Design the front cover of a small servo's gearbox, 500,000 a year (five in each toy robot).

Datum: output axis at the front face, z outward, in mm.

- Middle case: 30 wide, y = -9 to 27, rim at z = -6.5. Screws of 1.7 come from behind at (±12.2, -6.2) and (±12.2, 24.2), up to z = -1.8. Round them are sockets 0.9 deep, 3.58 wide at y = -6.2 and 3.7 at y = 24.2. Slide slots in both sides, y = 2.6 to 15.4, and in the far end, x = -6.4 to 6.4, end at the rim and need closing.
- Bronze bush: 7 outside, 2.4 long, its flange inside.
- Fixed gear pins need support: 2 thick at (-3.80, 8.16), top z = -0.7; 1 thick at (3.68, 8.68), top -3.6; 1 thick at (2.12, 16.02), top -5.0. Their gears reach z = -2.7, -5.45 and -7.05. Two wheels turn inside the cover: the output axis's, 14.5 across, at z = -5.3 to -2.9, and the thick pin's, 12.4 across, from z = -5.6 down.

At stall the bush pushes sideways with 45 N, the thick pin with 40 N. The nearest part turns 0.15 in front, or 0.05 when its end play is taken up.

The cover holds the front ends of four axes, so one moulding should place them all. ABS is strong enough: 40 N on the 2 mm pin over about 1.4 mm, between the hole's lead-in and the pin's chamfer, is some 14 MPa, about a third of its yield stress.

It is a cap 6.5 mm deep with a 1.2 mm roof, which thins to 1.0 beside its raised middle and to 0.6 over the thick pin's hole. The bush presses into a 6.92 mm bore. Three bosses reach down to 0.1 mm from their gears, with blind holes 0.06 mm wider than the pins. The bosses thus also limit the gears' end play.

Four spigots, 3.4 mm wide and 0.8 mm high, enter the case's sockets. They have 0.18 mm of play at y = -6.2 and 0.3 at the far end, so the gear pins, with 0.06, set the cover and the spigots only back them up. The three pin holes must therefore lie within 0.03 mm of their pins, or the fits fight: measure them on the first mouldings. The screw pilots run through the spigots to z = -1.2, past the screws' tips.

The sides stay solid above the slide slots and close them, apart from four narrow slits. The far end's slot runs into a blind pocket, which the roof and the end wall close. The middle of the face is raised by 0.2 mm. All of it draws along z, in a two-plate mould.

CAD program (CadQuery, mm):

```python
"""Gear cover."""

import math
import cadquery as cq

DRAFT = 0.6
LEAD_IN = 0.3
PLATE_W = 12.8
SCREW_PILOT = 1.35
SERVO_W, SERVO_L, SERVO_NOSE = 30, 36, 9
SERVO_END = SERVO_L - SERVO_NOSE
SERVO_SLOT_Y = SERVO_L / 2 - SERVO_NOSE
SERVO_WALL = 1.2
CASE_TOP = -6.5
ROOM_X, ROOM_END = 10.2, 22.1
CASE_SCREWS = [(x, y) for x in (-12.2, 12.2) for y in (-6.2, 24.2)]
SPIGOT_D, SPIGOT_H = 3.4, 0.8
WINDOW_X, WINDOW_SPANS = (11.5, 12.5), [(3, 8.2), (9.8, 15)]
CREST_W, CREST_R, CREST_H = 20.8, 2.4, 0.2  # the raised middle of the output face
SHAFT_D = 5
BUSH_WALL = 1
FRONT_BUSH_L = 2.4
BUSH_PRESS = 0.08
MODULES = (0.4, 0.3, 0.3, 0.3)
WHEEL_TEETH = (35, 40, 40, 36)
PINION_TEETH = (10, 10, 10, 10)
STAGE_ANGLES = (115, 4, 102, 183)  # the second pinion's tips pass the output wheel's by 0.3
PINION_TOPS = (-2.7, -5.45, -7.05, -8.3)
GEAR_PINS_D, GEAR_PINS_L, GEAR_PIN_FEET = (2, 1, 1), (12, 8, 8), (-12.7, -11.6, -13)
GEAR_PIN_PLAY = 0.06
END_PLAY = 0.1
SIDES = (-1, 1)  # the cover's -x side, then its +x side


def span(width, middle=0):
    return middle - width / 2, middle + width / 2


def polar(r, angle):
    return r * math.cos(math.radians(angle)), r * math.sin(math.radians(angle))


def at(level, x=0, y=0):
    return cq.Workplane("XY", origin=(x, y, level))


def rect(width, length, r):
    return cq.Sketch().rect(width, length).vertices().fillet(r)


def bore(d, mouth, floor, x=0, y=0):
    """A hole along z, with a lead-in at its mouth."""
    lead = math.copysign(LEAD_IN, floor - mouth)
    hole = at(mouth, x, y).circle(d / 2).extrude(floor - mouth)
    return hole.union(at(mouth, x, y).circle(d / 2 + LEAD_IN).extrude(lead, taper=45))


def gear_train():
    """Axes of the output gear, the three compound gears and the motor pinion."""
    axes = [(0, 0)]
    for module, wheel, pinion, angle in zip(MODULES, WHEEL_TEETH, PINION_TEETH, STAGE_ANGLES):
        dx, dy = polar(module * (wheel + pinion) / 2, angle)
        axes.append((axes[-1][0] + dx, axes[-1][1] + dy))
    return axes


GEAR_AXES = gear_train()
PIN_AXES = GEAR_AXES[1:4]


def servo_room():
    """The inside of the case, which reaches out between the slots and the screw columns."""
    x, wing, nose = ROOM_X, SERVO_W / 2 - SERVO_WALL, SERVO_WALL - SERVO_NOSE
    before, behind = span(PLATE_W + 2 * (SERVO_WALL + 0.1), SERVO_SLOT_Y)
    half = [(x, nose), (x, nose + 4), (wing, nose + 4), (wing, before), (x, before), (x, behind), (wing, behind), (wing, ROOM_END)]
    corners = half + [(-u, v) for u, v in half[::-1]]
    return cq.Sketch().polygon(corners + corners[:1]).vertices().fillet(0.6)


cover = at(CASE_TOP, y=SERVO_SLOT_Y).placeSketch(rect(SERVO_W, SERVO_L, 1)).extrude(-CREST_H - CASE_TOP, taper=DRAFT)
cover = cover.union(
    at(-CREST_H, y=SERVO_SLOT_Y).placeSketch(rect(CREST_W, SERVO_L - 0.8, CREST_R)).extrude(CREST_H, taper=30)
)

room_depth = -SERVO_WALL - CASE_TOP
cover = cover.cut(at(CASE_TOP).placeSketch(servo_room()).extrude(room_depth, taper=DRAFT))

# the windows widen towards the output face
widening = -2 * CASE_TOP * math.tan(math.radians(DRAFT))
for s in SIDES:
    for low, high in WINDOW_SPANS:
        cover = cover.cut(
            at(0, s * sum(WINDOW_X) / 2, (low + high) / 2)
            .rect(WINDOW_X[1] - WINDOW_X[0] + widening, high - low + widening)
            .extrude(CASE_TOP, taper=DRAFT)
        )

end_low, end_high = ROOM_END + SERVO_WALL, SERVO_END - SERVO_WALL
cover = cover.cut(
    at(CASE_TOP, y=(end_low + end_high) / 2)
    .placeSketch(rect(2 * ROOM_X - 1.4, end_high - end_low, 0.4))
    .extrude(room_depth, taper=DRAFT)
)

cover = cover.union(
    at(-SERVO_WALL).circle((SHAFT_D + 2 * BUSH_WALL + 2.4) / 2).extrude(SERVO_WALL - FRONT_BUSH_L, taper=DRAFT)
)
cover = cover.cut(bore(SHAFT_D + 2 * BUSH_WALL - BUSH_PRESS, -FRONT_BUSH_L, 0))

for (x, y), d, length, top, foot in zip(PIN_AXES, GEAR_PINS_D, GEAR_PINS_L, PINION_TOPS, GEAR_PIN_FEET):
    mouth = top + END_PLAY
    cover = cover.union(at(-SERVO_WALL, x, y).circle((d + 2.2) / 2).extrude(mouth + SERVO_WALL, taper=DRAFT))
    cover = cover.cut(bore(d + GEAR_PIN_PLAY, mouth, foot + length + END_PLAY, x, y))

# the spigots enter the middle case's sockets, and their tapered ends lead them in
shoulder = CASE_TOP - (SPIGOT_H - LEAD_IN)
cover = cover.union(at(CASE_TOP).pushPoints(CASE_SCREWS).circle(SPIGOT_D / 2).extrude(shoulder - CASE_TOP))
cover = cover.union(at(shoulder).pushPoints(CASE_SCREWS).circle(SPIGOT_D / 2).extrude(-LEAD_IN, taper=40))
cover = cover.cut(
    at(CASE_TOP - SPIGOT_H).pushPoints(CASE_SCREWS).circle(SCREW_PILOT / 2).extrude(room_depth + SPIGOT_H)
)

result = cover
```
